- Closes the port through which a fitter reaches the motor clamp screw of a gearbox.
- Datum: the floor of the port's counterbore. The counterbore is 13 mm wide and 6 mm deep, in anodised aluminium.
- Below the floor runs an M10 × 1 thread, 11 mm long. The wall ends about 14 mm down, and a clamp ring spins beyond it.
- An O-ring, 10 × 1.5 mm, seals against the counterbore wall.
- Nothing may stand out of the port. The fitter has hex keys.
- Coolant mist and wash-down, IP65. No load but its own tightening.
- 500 a year.

A flush, sealed screw plug that comes out with a hex key is a small bar-turning job, so free-cutting steel suits it. Nickel plating protects it from coolant.

The head is 12.8 mm across and 6 mm high, which fills the counterbore level with the surface. Its groove has a 10.6 mm floor and leaves 1.2 mm for the 1.5 mm cord, a squeeze of 20%. The seal works on the wall, so it does not depend on tightening torque.

The thread reaches 8 mm down and stays inside the wall. A 2 mm neck of 8.4 mm under the head gives the threading tool its run-out and lets the head seat fully.

The 5 mm hexagon lies behind a 6 mm round mouth and is broached 4 mm long. A pilot hole runs 1.5 mm deeper for the chips.

The model, in FreeCAD:

```python
"""Access plug."""

import math

import FreeCAD as App
import Part
from FreeCAD import Vector

EDGE_BREAK = 0.3  # chamfer on the head's lower edge
UNDERCUT_W = 2
O_GROOVE_W = 2
PLUG_HEAD_D, PLUG_RECESS_D, PLUG_MOUTH_D = 12.8, 8.5, 6
PLUG_THREAD = 10
PLUG_CHAMFER = 0.7
PLUG_HEAD_H = 6
PLUG_L = 8
PLUG_NECK_D = 8.4
PLUG_GROOVE_D, PLUG_GROOVE_AT = 10.6, 1.5  # O-ring in the head
PLUG_RECESS_H, PLUG_MOUTH_H, PLUG_KEY, PLUG_SOCKET_H, PLUG_PILOT_H = 1, 2, 5, 6, 7.5  # the hexagon socket lies behind the round mouth


def half_section(outline):
    """The face that a turned piece is revolved from, from (diameter, z) corners."""
    points = [Vector(d / 2, 0, z) for d, z in outline]
    return Part.Face(Part.makePolygon(points + points[:1]))


def bore(d, depth):
    """A round cutter that goes down from the top of the head."""
    return Part.makeCylinder(d / 2, depth, Vector(0, 0, PLUG_HEAD_H - depth))


plug = half_section([
    (0, -PLUG_L),
    (PLUG_THREAD - 2 * PLUG_CHAMFER, -PLUG_L),
    (PLUG_THREAD, -PLUG_L + PLUG_CHAMFER),
    (PLUG_THREAD, -UNDERCUT_W),
    (PLUG_NECK_D, -UNDERCUT_W),
    (PLUG_NECK_D, 0),
    (PLUG_HEAD_D - 2 * EDGE_BREAK, 0),
    (PLUG_HEAD_D, EDGE_BREAK),
    (PLUG_HEAD_D, PLUG_GROOVE_AT),
    (PLUG_GROOVE_D, PLUG_GROOVE_AT),
    (PLUG_GROOVE_D, PLUG_GROOVE_AT + O_GROOVE_W),
    (PLUG_HEAD_D, PLUG_GROOVE_AT + O_GROOVE_W),
    (PLUG_HEAD_D, PLUG_HEAD_H),
    (0, PLUG_HEAD_H),
]).revolve(Vector(0, 0, 0), Vector(0, 0, 1), 360)

key_r = PLUG_KEY / 2 / math.cos(math.pi / 6)
corners = [
    Vector(key_r * math.cos(k * math.pi / 3), key_r * math.sin(k * math.pi / 3), PLUG_HEAD_H)
    for k in range(6)
]
socket = Part.Face(Part.makePolygon(corners + corners[:1])).extrude(Vector(0, 0, -PLUG_SOCKET_H))
plug = plug.cut(socket).removeSplitter()

mouth = bore(PLUG_MOUTH_D, PLUG_MOUTH_H).fuse(bore(PLUG_RECESS_D, PLUG_RECESS_H))
plug = plug.cut(mouth).removeSplitter()
plug = plug.cut(bore(PLUG_KEY, PLUG_PILOT_H)).removeSplitter()

result = plug
Part.show(result)
```
